- Closes the open end of a small air cylinder and stops its piston. Depths from the housing's end face.
- Housing: 8 mm bore to 2.85, then 6.6 mm for the seal, behind a lead-in 0.5 mm long at 30° to the axis.
- A retaining ring, DIN 472 8 x 0.8, holds the plug from outside; its inner face is at 1.7. It needs some slack to snap in.
- Seal: O-ring 4.8 x 1.
- The piston's 4.4 mm boss must land at 5.8. An air inlet in the wall at 7.5 stays free.
- Air at up to 8 bar, 27 N on the plug; up to 100 N from the piston at rest, and its landings, with no cushion.
- Removable for service. 4,000 a year.

The retaining ring takes all the load, so the plug only needs a flange to sit on it. This is 7.9 mm across and 1 mm thick, which leaves 0.15 mm before the housing's step for the ring to snap in. Air then pushes the plug back onto the ring, or out of the bore once the ring is off. At 8 bar it would shoot out, so for service vent the cylinder before the ring comes off. Then, with eye protection on and the open end held against a soft pad, raise the air slowly from zero until the plug moves.

The nose is 6.5 mm and brings the whole length to 4.1 mm, so the piston lands at 5.8 mm, clear of the inlet. The plug is solid, so the landings go straight through to the flange. The O-ring groove is 5 mm in diameter and 1.4 mm wide. In the 6.6 mm bore it leaves 0.8 mm for a 1 mm cord, a squeeze of 20%.

A taper at the nose eases it into the bore. The housing's lead-in, 7.2 mm wide at its mouth, does the same for the O-ring, which stands at about 7 mm. I turn the plug from 6061-T6 bar and anodise it, as the outer face is exposed and the inner one takes the piston.

The model, in FreeCAD:

```python
"""End plug. z = 0 is its outer face, 1.7 mm inside the housing's end face; z runs into the housing."""

import math
import FreeCAD as App
import Part
from FreeCAD import Vector

LEAD_IN = 0.3  # chamfer where one piece enters another
SEAL_LEAD, SEAL_LEAD_ANGLE = 0.5, 30  # taper that a seal slides over
SEAL_LEAD_SLOPE = math.tan(math.radians(SEAL_LEAD_ANGLE))
SEAL_LEAD_RISE, SEAT_LEAD_RISE = SEAL_LEAD * SEAL_LEAD_SLOPE, LEAD_IN * SEAL_LEAD_SLOPE
PLUG_FLANGE_D, PLUG_FLANGE_T = 7.9, 1
PLUG_D, PLUG_L = 6.5, 4.1
PLUG_GROOVE_D, PLUG_GROOVE_Z, PLUG_GROOVE_W = 5, 1.7, 1.4

profile = [
    (0, 0), (PLUG_FLANGE_D / 2, 0), (PLUG_FLANGE_D / 2, PLUG_FLANGE_T - LEAD_IN),
    (PLUG_FLANGE_D / 2 - SEAT_LEAD_RISE, PLUG_FLANGE_T), (PLUG_D / 2, PLUG_FLANGE_T),
    (PLUG_D / 2, PLUG_GROOVE_Z), (PLUG_GROOVE_D / 2, PLUG_GROOVE_Z),
    (PLUG_GROOVE_D / 2, PLUG_GROOVE_Z + PLUG_GROOVE_W), (PLUG_D / 2, PLUG_GROOVE_Z + PLUG_GROOVE_W),
    (PLUG_D / 2, PLUG_L - SEAL_LEAD), (PLUG_D / 2 - SEAL_LEAD_RISE, PLUG_L), (0, PLUG_L),
    (0, 0),
]
face = Part.Face(Part.makePolygon([Vector(r, 0, z) for r, z in profile]))
plug = face.revolve(Vector(0, 0, 0), Vector(0, 0, 1), 360)

result = plug
Part.show(result)
```
